- Four of these hang two camera bars under a drone's lower plate; 4,000 a year.
- Datum: the axis of the 10 mm bar, which runs fore and aft.
- The bar sits in a rubber grommet. Its groove is 12 mm across and 4.5 mm wide.
- The plate's underside is 13 mm above the axis. The plate is 2 mm thick and has two 2.6 mm holes, 5 mm to either side of the axis, for tapping screws 2.2 x 6.5 mm from above.
- On the inner side a battery slides past, its face 9 mm from the axis.
- Worst load: 14 N downwards, in a 3 g landing with a camera on the bar's front end.
- Outdoors, dry.

The load is small, but screws must bite and the eye must keep its shape round the rubber. Glass-filled nylon does both, and 4,000 a year suit a simple mould.

The part is one flat profile, 4.5 mm thick to fill the grommet's groove. A 12 mm eye sits in a 19 mm round that runs up into a square head against the plate. The inner side is cut flat 8 mm from the axis, which leaves the battery 1 mm. The wall there is 2 mm, and if both sides of the eye were that thin they would see 14 / (2 x 2 x 4.5) = 0.8 MPa.

Two 1.7 mm pilots go 5.5 mm into the head. Each screw reaches 4.5 mm past the plate, so it does not bottom. The mould parts through the middle of the thickness, and one slide forms both pilots.

CAD program (CadQuery, mm):

```python
"""Hanger. The rail runs along X through the origin; the flat is on the inner side, -y."""

import math

import cadquery as cq

POWER_Z = 175  # underside of the drone's lower plate, from the ground
TAPPING_PILOT = 1.7
RAIL_Z = 162
EYE_D = 12
EYE_OUT = 19
EYE_T = 4.5
HANGER_SCREW = 5
PILOT_DEPTH = 5.5
EYE_FLAT = 8  # from the bar's axis to the flat beside the battery
HANGER_H = POWER_Z - RAIL_Z

flat_end = -math.sqrt((EYE_OUT / 2) ** 2 - EYE_FLAT**2)  # where the flat meets the eye's round

hanger = (
    cq.Workplane("YZ")
    .moveTo(-EYE_FLAT, HANGER_H)
    .lineTo(EYE_OUT / 2, HANGER_H)
    .lineTo(EYE_OUT / 2, 0)
    .threePointArc((0, -EYE_OUT / 2), (-EYE_FLAT, flat_end))
    .close()
    .moveTo(0, 0)
    .circle(EYE_D / 2)
    .extrude(EYE_T / 2, both=True)
    .faces(">Z")
    .workplane(origin=(0, 0, HANGER_H))
    .pushPoints([(0, y) for y in (-HANGER_SCREW, HANGER_SCREW)])
    .hole(TAPPING_PILOT, PILOT_DEPTH)
)

result = hanger
```
